Each limb of a transformer core has a steel tie plate on its front and rear. This part holds both plates and the limb's sheets together, inside the low-voltage coil.

- All sizes are from the limb's axis. Sheets with half widths of 112.5, 105, 95, 82.5, 67.5 and 52.5 mm reach 35, 53, 70, 84, 97 and 106 mm to front and rear.
- The tie plates are 80 mm wide, and their outer faces lie at 113 mm.
- Four coil guides, 16 mm wide, are glued to the part where it spans the second and third steps.
- The coil's bore has a radius of 135 mm, with a flat at 121.5 mm that faces up to 25° from the front.
- A closed turn round the limb sees 14.4 V.
- The coil may run 100 K above the room.
- Three per limb, 2,700 a year.

Room decides the thickness. With the coil turned 25°, a tie plate's corner reaches 40 × sin 25° + 113 × cos 25° = 119.3 mm toward the flat at 121.5 mm. That leaves 2.2 mm. A band of 1 mm keeps 1.2 mm clear for lowering the coil.

It is glass tape, wound on the limb and cured there. Steel strapping would be thin enough, but it would close a turn at 14.4 V. Winding in place also pulls the tie plates down onto the limb.

The tape runs straight from one step's corner to the next and over the plates' edges. Between the second and third steps this gives a flat almost 20 mm wide, enough to seat a 16 mm guide squarely. Each band is 50 mm wide.

The model, in build123d:

```python
"""Limb band."""

from functools import cache
from build123d import *

STEPS = ((225, 35), (210, 53), (190, 70), (165, 84), (135, 97), (105, 106))  # strip width, half stack
CORE_Y = STEPS[-1][1]
BAND_W = 50
LIMB_BAND_T = 1
TIE_W = 80
TIE_T = 6
TIE_STRIP_T = 1
TIE_Y = CORE_Y + TIE_STRIP_T + TIE_T


def skin(inner, t, height):
    """A wound layer of t round an outline."""
    with BuildPart() as layer:
        with BuildSketch():
            add(inner)
            offset(amount=t)
            add(inner, mode=Mode.SUBTRACT)
        extrude(amount=height)
    return layer.part


@cache
def make_limb_band():
    quarter = [*[(width / 2, half) for width, half in STEPS], (TIE_W / 2, TIE_Y)]
    upper = quarter + [(-x, y) for x, y in quarter[::-1]]
    with BuildSketch() as girth:
        Polygon(*upper, *[(-x, -y) for x, y in upper], align=None)
    return skin(girth.sketch, LIMB_BAND_T, BAND_W)


result = make_limb_band()
```
